This case carries a sewer crawler's motors, gears and boards and stays dry with 1 bar inside; 150 a year are needed, and weight low down helps the grip. From the front axle's middle (x across, y rearward, z up), 35 mm axle cartridges enter both flanks at y 0 and 320, each on four M4 screws at 27 mm radius, with 14 mm idler pins every 40 mm between; gears run at x 18.7 to 28.7, bevel wheels reach z 28, and motor brackets hang from z 23. A cover closes it at z −23, a lid over y 104 to 378 closes the boards' deck at z 33, and bolted on are the camera mount (M4 at ±5.5/23, ±11/90), lifting posts (M5 at y 166/196, z 18 and 181/−8; 640 N each) and cable clevis (M5 at x ±33.5, z −2/14, y 378; 2000 N).

Gear centres, seal faces and bolted loads all meet here, so I mill the case from one block and bore each flank's centres in one set-up. Free-cutting brass cuts fast and puts weight low, where the tyres need it; nickel plating protects it.

The outside is 80 × 422 × 56 mm. The gear room is 58 mm wide and opens downward, so gears and motors go in from below. That leaves walls 11 mm thick: enough for an axle cartridge to sit 8 mm deep, just short of a shoulder, and for a seal line with M4 screws outside it.

The deck is 10 mm thick for blind board threads. It is hollowed to 4.5 mm only over the two bevel wheels. A slot and a rear well let wires rise to the boards, so both rooms share one air space. The lid's O-ring groove is cut in the deck. Apart from the cable gland's, every tapped hole in an outer face is blind, so no screw needs a seal; the idler pins are pressed through the flank.

CAD program (CadQuery, mm):

```python
"""Body. Pressure-tight gear case. The gear room opens downward; the boards stand on its deck."""

import math
import cadquery as cq

X, Y, Z = cq.Vector(1, 0, 0), cq.Vector(0, 1, 0), cq.Vector(0, 0, 1)
SIDES = (1, -1)
PIN_PRESS = 0.02
LEAD_IN = 0.4
DRILL_POINT = 140
PITCH = {1.6: 0.35, 2: 0.4, 2.5: 0.45, 3: 0.5, 4: 0.7, 5: 0.8, 6: 1, 8: 1.25, 12: 1.75}  # ISO 261
CLEAR = {1.6: 1.8, 2: 2.4, 2.5: 2.9, 3: 3.4, 4: 4.5, 5: 5.5, 6: 6.6, 8: 9}  # ISO 273
CORD_GROOVE = 2.6
CORD_DEPTH = 1.55
WHEELBASE = 320
TYRE_R = 130
BAIL_Y = 181
BAIL_Z = 195
PLUG_Z = 136
BODY_X, BODY_Y, BODY_Z = 40, (-44, 378), (-23, 33)
ROOM_X, ROOM_Y, ROOM_TOP, ROOM_CORNER = 29, (-29, 349), 23, 6.5  # gear room
BEVEL_ROOM = (19, 18)
BEVEL_ROOM_R = 28.5
WELL_X, WELL_Y, WELL_FLOOR = 18, (351, 371), -5  # the tether's cores rise here
LEAD_SLOT_X, LEAD_SLOT_Y, LEAD_SLOT_CORNER = 18, (152, 174), 4.5
DRAIN_X, DRAIN_END, DRAIN_DEPTH = (17, 27), -20, 5
SCREW_X = 36
PLATE_SCREWS = [(s * 33, -38) for s in SIDES] + [(s * SCREW_X, y) for s in SIDES for y in (40, 160, 220, 280, 366)]
TIE_SCREWS = [(s * SCREW_X, 109) for s in SIDES]  # from below, through plate and body into the lid
LID_SCREWS = [(s * SCREW_X, y) for s in SIDES for y in (175, 240, 305, 370)]
BASE_SCREWS = [(s * x, y) for s in SIDES for x, y in ((5.5, 23), (11, 90))]
LID_CORD_X, LID_CORD_Y, LID_CORD_CORNER = 31.2, (109, 374.5), 8
MODULE = 1
GEAR_TEETH = 40
GEAR_STEP = MODULE * GEAR_TEETH
IDLER_YS = list(range(GEAR_STEP, WHEELBASE, GEAR_STEP))
PIN_D = 14
PIN_HEAD = (17.5, 38.5, BODY_X)
BRACKET_Y = (29, 42)
BRACKET_SCREW_X = 14
BRACKET_DOWEL_X = 7
BRACKET_DOWEL = (3, 8)
AXLE_BEARING_XS = (32, 48)
AXLE_SHOULDER = 27
SLEEVE_SEAT = 35
END_FLOAT = 0.15
CARRIER_BOLT_R = 27
CARRIER_BOLT_ANGLES = (30, 150, 210, 330)
POST_SCREWS = [(15, -47), (-15, -47), (0, -73)]
CLEVIS_THREAD = (5, 12)
CLEVIS_SCREWS = [(a * 33.5, b * 8) for a in SIDES for b in SIDES]
GLAND_THREAD = 12
BOARD_X = 26
DRIVE_BOARD_Y, CONTROL_BOARD_Y, POWER_BOARD_Y, BOARD_INSET = (177, 235), (237, 285), (287, 351), 4
BRICK_HOLES = (26.2, 47.2)
BALLAST_Y = 254
BALLAST_POCKET = (10, (245, 281), 3)
EARTH_AT = (23, 360)


def both(half):
    return -half, half


def middle(span):
    return (span[0] + span[1]) / 2


def length(span):
    return span[-1] - span[-2]


def polar(radius, angle):
    return radius * math.cos(math.radians(angle)), radius * math.sin(math.radians(angle))


def block(x, y, z, corner=0):
    """A box over three spans, with its upright edges rounded."""
    box = cq.Workplane("XY", origin=(middle(x), middle(y), z[0])).box(
        length(x), length(y), length(z), centered=(True, True, False)
    )
    return box.edges("|Z").fillet(corner) if corner else box


def drill(points, way, *stages, point=False, sink=0, angle=DRILL_POINT):
    """Holes that start at the points and run along way. A stage is (diameter, depth); sink is a 90 degree countersink's diameter."""
    corners, top = [(0, 0)], 0
    for d, depth in stages:
        corners += [(d / 2, top), (d / 2, depth)]
        top = depth
    if sink:
        corners[1:2] = [(sink / 2, 0), (stages[0][0] / 2, (sink - stages[0][0]) / 2)]
    corners.append((0, top + point * d / 2 / math.tan(math.radians(angle / 2))))
    tool = cq.Workplane("XZ").polyline(corners).close().revolve(360, (0, 0), (0, 1)).val()
    return cq.Compound.makeCompound([tool.moved(cq.Location(cq.Plane(origin=p, normal=way))) for p in points])


def tap(points, way, d, depth):
    """Blind tapped holes, with the core hole running on under the thread."""
    return drill(points, way, (d, depth), (d - PITCH[d], depth + 1.6 * PITCH[d]), point=True)


def cord_groove(x, y, z, corner):
    half = CORD_GROOVE / 2
    outer = block(both(x + half), (y[0] - half, y[1] + half), z, corner + half)
    inner = block(both(x - half), (y[0] + half, y[1] - half), z, corner - half)
    return outer.cut(inner)


def board_holes(span):
    return [(a * (BOARD_X - BOARD_INSET), b * (length(span) / 2 - BOARD_INSET)) for a in SIDES for b in SIDES]


CARRIER_BOLTS = [polar(CARRIER_BOLT_R, a) for a in CARRIER_BOLT_ANGLES]
BRICK_SCREWS = [(a * BRICK_HOLES[0] / 2, b * BRICK_HOLES[1] / 2) for a in SIDES for b in SIDES]
STANDOFFS = [(x, middle(span) + y) for span in (DRIVE_BOARD_Y, CONTROL_BOARD_Y) for x, y in board_holes(span)]
BRACKET_YS = (middle(BRACKET_Y), WHEELBASE - middle(BRACKET_Y))
AXLE_YS = (0, WHEELBASE)

floor, deck = BODY_Z
wall = BODY_X - ROOM_X

body = block(both(BODY_X), BODY_Y, BODY_Z)
body = body.cut(block(both(ROOM_X), ROOM_Y, (floor, ROOM_TOP), ROOM_CORNER))
for y in AXLE_YS:
    bevel_room = block(*map(both, BEVEL_ROOM), (ROOM_TOP, BEVEL_ROOM_R), ROOM_CORNER)
    body = body.cut(bevel_room.translate((0, y, 0)))
body = (
    body.cut(block(both(WELL_X), WELL_Y, (WELL_FLOOR, deck), ROOM_CORNER))
    .cut(block(both(LEAD_SLOT_X), LEAD_SLOT_Y, (ROOM_TOP, deck), ROOM_CORNER))
    .cut(block(DRAIN_X, (BODY_Y[0] - 10, DRAIN_END), (deck - DRAIN_DEPTH, deck), LEAD_SLOT_CORNER))
)

for s in SIDES:
    flank, inward = s * BODY_X, X * -s
    body = (
        body.cut(drill([(flank, y, 0) for y in AXLE_YS], inward, (SLEEVE_SEAT, BODY_X - AXLE_BEARING_XS[0] + END_FLOAT), (AXLE_SHOULDER, wall), sink=SLEEVE_SEAT + 2 * LEAD_IN))
        .cut(tap([(flank, y + u, v) for y in AXLE_YS for u, v in CARRIER_BOLTS], inward, 4, 7.5))
        .cut(drill([(flank, y, 0) for y in IDLER_YS], inward, (PIN_HEAD[0] + 0.5, length(PIN_HEAD))))
        .cut(drill([(s * PIN_HEAD[1], y, 0) for y in IDLER_YS], inward, (PIN_D, wall), sink=PIN_D + 2 * LEAD_IN))
        .cut(tap([(flank, BAIL_Y + y, BAIL_Z - TYRE_R + z) for y, z in POST_SCREWS], inward, 5, 7.2))
    )

body = (
    body.cut(tap([(x, y, floor) for x, y in PLATE_SCREWS], Z, 4, 9))
    .cut(drill([(x, y, floor) for x, y in TIE_SCREWS], Z, (CLEAR[4], deck - floor)))
    .cut(tap([(s * BRACKET_SCREW_X, y, ROOM_TOP) for s in SIDES for y in BRACKET_YS], Z, 4, 6.5))
    .cut(drill([(s * BRACKET_DOWEL_X, y, ROOM_TOP) for s in SIDES for y in BRACKET_YS], Z, (BRACKET_DOWEL[0] - PIN_PRESS, BRACKET_DOWEL[1] / 2 + 1), point=True))
    .cut(cord_groove(LID_CORD_X, LID_CORD_Y, (deck - CORD_DEPTH, deck), LID_CORD_CORNER))
    .cut(tap([(x, y, deck) for x, y in LID_SCREWS], Z * -1, 4, 7.5))
    .cut(tap([(x, y, deck) for x, y in BASE_SCREWS], Z * -1, 4, 7.1))
    .cut(block(both(BALLAST_POCKET[0]), BALLAST_POCKET[1], (deck - BALLAST_POCKET[2], deck), LEAD_SLOT_CORNER))
    .cut(drill([(0, BALLAST_Y, deck)], Z * -1, (3, deck - ROOM_TOP)))
    .cut(tap([(*EARTH_AT, deck)], Z * -1, 4, 7.5))
    .cut(tap([(x, y, deck) for x, y in STANDOFFS] + [(x, middle(POWER_BOARD_Y) + y, deck) for x, y in BRICK_SCREWS], Z * -1, 3, 7))
    .cut(drill([(0, BODY_Y[1], PLUG_Z - TYRE_R)], Y * -1, (GLAND_THREAD, BODY_Y[1] - WELL_Y[1])))
    .cut(tap([(x, BODY_Y[1], PLUG_Z - TYRE_R + z) for x, z in CLEVIS_SCREWS], Y * -1, *CLEVIS_THREAD))
)

result = body
```
